- Function: lower bearing of the gear that turns a robot's side brush. It stands between the gearbox and a well that is open to floor dust.
- Housing: an 11.72 mm hole through an ABS boss, 3.8 mm long, with a lead-in at the top. The boss is 15.8 mm across, and the bush goes in from above.
- Journal: nylon, 9.0 mm at the top and 8.9 mm near its lower end.
- The gear's underside is 1.9 mm above the boss, and the gear can rise 0.2 mm further before its shoulder meets the gearbox lid. A felt washer, 16 mm across and 1 mm thick, has to fit in this gap too and be lightly squeezed.
- Nothing may stand out below the boss, where the brush turns.
- Side load is up to 10 N when the brush jams; speed is up to 156 rpm.
- One per robot: 60,000 a year.

At 10 N on a 9 x 3.8 mm bearing the pressure is only 0.3 MPa, so wear in dust matters more than strength. Acetal runs well against nylon and spares the ABS boss from rubbing.

The sleeve is 11.8 mm outside, 0.08 mm over the hole, and holds by its press fit. Its lower end is tapered to start in the hole and finishes flush with the boss.

The bore averages 9.2 mm and opens slightly upward with the journal, from 9.14 to 9.26 mm. That leaves room for the sleeve to close in a little when pressed.

A flange 15.8 mm across and 1.2 mm thick sets the depth and gives the felt a smooth seat. With the gear at 1.9 mm it leaves 0.7 mm for the 1 mm washer, a squeeze of 0.3 mm. But nothing holds the gear down against the felt, which can push it up to the lid: there the washer has 0.9 mm and stays squeezed by 0.1 mm. With a 1 mm flange it would have 1.1 mm there, lie 0.1 mm loose and could let dust past. The bush is injection moulded and draws along its axis.

The part in OpenSCAD (millimetres):

```openscad
// Brush bush. The underside of its flange is z = 0.

$fn = 96;

JOURNAL_BORE = 9.2;
BUSH_D = 11.8;
BRUSH_ROOF = 10.8;
BUSH_SEAT = BRUSH_ROOF + 3.8;
FLANGE = 1.2;  // keeps the felt squeezed when the gear is up against the lid

r = BUSH_D / 2;
bore = JOURNAL_BORE / 2;
foot = BRUSH_ROOF - BUSH_SEAT;

module bush() {
    rotate_extrude()
        polygon([
            [bore - 0.03, foot],
            [r - 0.25, foot],
            [r, foot + 0.9],
            [r, 0],
            [r + 2, 0],
            [r + 2, FLANGE],
            [bore + 0.3, FLANGE],
            [bore + 0.03, FLANGE - 0.3]
        ]);
}

bush();
```
